Two moulded end walls of a hull basket must be held 467.2 mm apart and drawn together by one 4.8 × 19 mm tapping screw at each end, on the part's axis, through a 3 mm wall. Each wall has a round socket for it, 22.7 mm across at the mouth and 8.5 mm deep, and the 467.2 mm is measured between the socket floors. Users will sometimes grab the part to lift the basket, which puts 65 N on its middle. It is needed 8,000 times a year, in rain and sun, and should be light.

A plain tube would need a threaded plug in each end, 16,000 a year. An extruded profile in 6063-T6 aluminium has the screw hole built in, and the only work left is a square saw cut to 467.2 mm.

The outside is 22.2 mm, an easy fit in the socket. The wall is 1.3 mm, and a web of the same thickness crosses the middle and carries a 3.8 mm port, into which the 4.8 mm screw cuts its own thread. The port is slit by 2 mm along its length, so the die needs no thin closed core there, and the 1.8 mm of metal round it holds the thread.

Lifting by the middle gives 65 × 467 / 4 = 7.6 N·m. The outer ring alone, with a section modulus of 421 mm³, then sees 18 MPa, so a thicker wall would only add weight.

The part in CadQuery (millimetres):

```python
"""Cross tube. An extruded tube with a screw port on a web."""

import cadquery as cq

TUBE_D = 22.2
INNER_Y, OUTER_Y = 11.8, 482  # mid-planes of a basket's sides
PANEL_T = 3
PROFILE_WALL, PORT_D, PORT_WALL, PORT_GAP = 1.3, 3.8, 1.8, 2  # inside the cross tubes
BASKET_W = OUTER_Y - INNER_Y - PANEL_T

tube = (
    cq.Workplane("XY")
    .circle(TUBE_D / 2)
    .circle(TUBE_D / 2 - PROFILE_WALL)
    .extrude(BASKET_W / 2, both=True)
)
web = cq.Workplane("XY").box(TUBE_D - PROFILE_WALL, PROFILE_WALL, BASKET_W)
port = cq.Workplane("XY").circle(PORT_D / 2 + PORT_WALL).extrude(BASKET_W / 2, both=True)
bore = cq.Workplane("XY").circle(PORT_D / 2).extrude(BASKET_W / 2, both=True)
gap = cq.Workplane("XY").box(
    PORT_GAP, PORT_D + PORT_WALL, BASKET_W, centered=(True, False, True)
)

result = tube.union(web).union(port).cut(bore).cut(gap)
```
